In a cell stretcher a fast actuator moves a thin rod sideways by 50 µm. This part carries the actuator's housing on a tilt hinge and guards its moving head from knocks from below.

Datum: the hinge axis, which runs along y at x = 0, z = 0; x toward the rod's tip.

- Hinge: 3 mm shoulder screw through y = 5 to 14. The fixed tongue fills y = -14 to 5. Its two stop flats lie 3.26 mm from the axis and must end the tilt 12° each way.
- Housing: 28 mm wide, seated at z = 2.75, with M2 threads, 5.2 mm deep, at (8.5, 12), (7, -12) and (18, -12).
- Moving head: x = 43 to 60, 20 mm wide. A clamp under it fills x = 46 to 57, y = ±5.75, and hangs down to z = -0.3. It must never touch, and its set screw is turned from below.
- Load: 2.5 N at x = 85.5.
- Saline drips; 30 a year.

The housing's seat height and the hinge axis suggest a flat bar centred on the axis: 5.5 mm thick and 28 mm wide, milled from 6061-T6.

At the hinge only an ear, 9 mm wide, remains beside the tongue. Its end is rounded to 2.75 mm about the axis so that it can turn. The rest of the bar starts at x = 3.26 with a straight edge, which lands on one of the tongue's flats at each end of the tilt.

To guard the head, the bar runs on to x = 57.5. There the clamp hangs 3 mm into its thickness, so a slot 13 mm wide splits the end into a fork. It leaves 0.75 mm at each side of the clamp, thirty times the 25 µm stroke each way, and opens a way to the set screw.

Three 2.4 mm holes take the housing's screws from below. The ear is the weakest section: 2.5 x 85.5 = 214 N mm over 38 mm³ is 6 MPa. The hinge fit is masked from anodising.

CAD program (OpenSCAD, mm):

```openscad
// Piezo bar.

$fn = 96;

CLEAR_2 = 2.4;
BRACKET_R = 3.1;
ARM_W = 28;
ARM_T = 5.5;
EAR_W = 9;
TILT_RANGE = 12;
HINGE_D = 3;
EAR_R = ARM_T / 2;
NOTCH_X = EAR_R * (cos(TILT_RANGE) + sin(TILT_RANGE));
PIEZO_BAR_L = 57.5;
FORK_X = 43;
FORK_W = 13;
HOUSING_FEET = [[8.5, 12], [7, -12], [18, -12]];
eps = 0.01;

module pocket(x0, x1, width, radius) {
    translate([x0, -width / 2, -EAR_R - eps])
        linear_extrude(ARM_T + 2 * eps)
            offset(r = radius)
                translate([radius, radius])
                    square([x1 - x0 - 2 * radius, width - 2 * radius]);
}

module drill(points, d) {
    for (p = points)
        translate([p[0], p[1], -EAR_R - eps])
            cylinder(d = d, h = ARM_T + 2 * eps);
}

// A tilt plate with its ear; the notch's floor lies on a flat of the tongue at each end of the range.
module tilt_blank(length) {
    translate([NOTCH_X, -ARM_W / 2, -EAR_R])
        cube([length - NOTCH_X, ARM_W, ARM_T]);

    translate([0, ARM_W / 2, 0])
        rotate([90, 0, 0])
            linear_extrude(EAR_W)
                difference() {
                    union() {
                        circle(EAR_R);
                        translate([0, -EAR_R])
                            square([NOTCH_X + eps, ARM_T]);
                    }
                    circle(d = HINGE_D);
                }
}

difference() {
    tilt_blank(PIEZO_BAR_L);
    pocket(FORK_X, PIEZO_BAR_L + FORK_W, FORK_W, BRACKET_R);
    drill(HOUSING_FEET, CLEAR_2);
}
```
